Design the seal that a sliding gate presses against its seat to part two vacuum chambers. It is replaced together with the gate.

Origin: slit centre on the valve's lower face. The gate pushes toward +x and stops with its metal 3 mm from the seat, everywhere.
- Gate faces: upper, x 23, z 23 to 37; lower, x −31, z 14.5 to 23. Both slope at 45° from about y ±210 to x −3, then run straight, one above the other, to y ±257.
- Seat walls run parallel to them: the upper usable from z 21.5 to 32, the lower from z 13.5 to 21.5.

The drive can hold 2,400 N. Expect 1e-9 mbar to 1.2 bar, 120 °C, and traces of SF6 and oxygen plasma. Loose particles are the main enemy. 300 a year.

The loop has to close without a joint, so I run one bead along each level, at z 29 and 18.5, and join them at y ±246 by half turns of 5.25 mm radius.

In section it is a wedge, 5 mm wide at the gate and 0.6 mm near the crest. It stands 4 mm off the metal and roots 1 mm into it. Stopped 3 mm away, the gate squeezes it by 1 mm, 20% of its height. In FKM of 55 Shore A I expect 2.4 N/mm. The loop is about 1,060 mm long, but its 45° stretches push back at a slant, so along the push it counts as 1,017 mm. That is about 2,440 N, 40 N over what the drive can hold, so the bead must stand 3.9 mm off the metal instead of 4. Squeezed by 0.9 mm, it should need about 2,200 N, which is to be measured.

It is vulcanised straight onto the gate, which holds it without a clip or an undercut groove. The mould opens along the push, and the wedge has no undercut that way. On the 45° stretches the crest also shears by about 1 mm as it closes, so particles there need a test.

CAD program (FreeCAD, mm):

```python
"""Gate seal. One loop: a run along each seat line, and a half turn at each end that joins the two. It is drawn unsqueezed."""

import math
import FreeCAD as App
import Part
from FreeCAD import Vector

SIDES = (1, -1)
SLIT_W = 50
SEAT_X = 26
SEAT_Y = 210
SEAT_SLOPE = 45
SEAT_R = 10
STEP_X = SLIT_W / 2 + 3  # the lower seat is a wall beside the slit
GAP, SQUEEZE = 3, 1  # metal never meets metal, which would shed particles; the bead gives 20% of its height
BEAD, BEAD_ROOT, CREST_W, CREST_H = 5, 1, 0.6, 0.2  # a wedge of 55 Shore A, which pushes back with 2.4 N a mm
BEAD_Z, BEAD_TURN_Y = {1: 29, -1: 18.5}, 246  # the seal's two runs, and where they turn into each other


def both_ends(half):
    """Completes the corners of the +y half by their mirror image."""
    return [(x, -y, r) for x, y, r in reversed(half)] + half


def seat(side, gap, end, r=0):
    """Half of the upper (+1) or lower (-1) seat line, set back by gap, out to y = end."""
    shift = -side * gap * math.tan(math.radians(SEAT_SLOPE / 2))
    x = SEAT_X if side > 0 else -STEP_X
    run = abs(x) / math.tan(math.radians(SEAT_SLOPE))
    return [(x - gap, SEAT_Y + shift, SEAT_R - side * gap), (-gap, SEAT_Y + run + shift, SEAT_R + side * gap), (-gap, end, r)]


def rounded_path(corners, z):
    """A wire at height z through the corners (x, y, r), each inner one rounded with its radius r."""
    points = [Vector(x, y, z) for x, y, _ in corners]
    edges = []
    start = points[0]
    for i in range(1, len(points) - 1):
        p, r = points[i], corners[i][2]
        u = (points[i - 1] - p).normalize()
        v = (points[i + 1] - p).normalize()
        half_angle = u.getAngle(v) / 2
        setback = r / math.tan(half_angle)
        middle = p + (u + v).normalize() * (r / math.sin(half_angle) - r)
        edges.append(Part.LineSegment(start, p + u * setback).toShape())
        edges.append(Part.Arc(p + u * setback, middle, p + v * setback).toShape())
        start = p + v * setback
    edges.append(Part.LineSegment(start, points[-1]).toShape())
    return Part.Wire(edges)


tip, shoulder = GAP + SQUEEZE, GAP + SQUEEZE - CREST_H
root_low, root_high = Vector(0, 0, -BEAD / 2), Vector(0, 0, BEAD / 2)
crest_low, crest_high = Vector(shoulder, 0, -CREST_W / 2), Vector(shoulder, 0, CREST_W / 2)
bead = Part.Wire([
    Part.Arc(root_low, Vector(-BEAD_ROOT, 0, 0), root_high).toShape(),
    Part.LineSegment(root_high, crest_high).toShape(),
    Part.Arc(crest_high, Vector(tip, 0, 0), crest_low).toShape(),
    Part.LineSegment(crest_low, root_low).toShape(),
])

parts = []
for side in SIDES:
    corners = both_ends(seat(side, GAP, BEAD_TURN_Y))
    run = rounded_path(corners, BEAD_Z[side])
    profile = bead.translated(Vector(-GAP, -BEAD_TURN_Y, BEAD_Z[side]))
    parts.append(run.makePipeShell([profile], True, False))
for side in SIDES:
    profile = Part.Face(bead.translated(Vector(-GAP, side * BEAD_TURN_Y, BEAD_Z[1])))
    centre = Vector(0, side * BEAD_TURN_Y, (BEAD_Z[1] + BEAD_Z[-1]) / 2)
    parts.append(profile.revolve(centre, Vector(-side, 0, 0), 180))

result = parts[0].multiFuse(parts[1:]).removeSplitter()
Part.show(result)
```
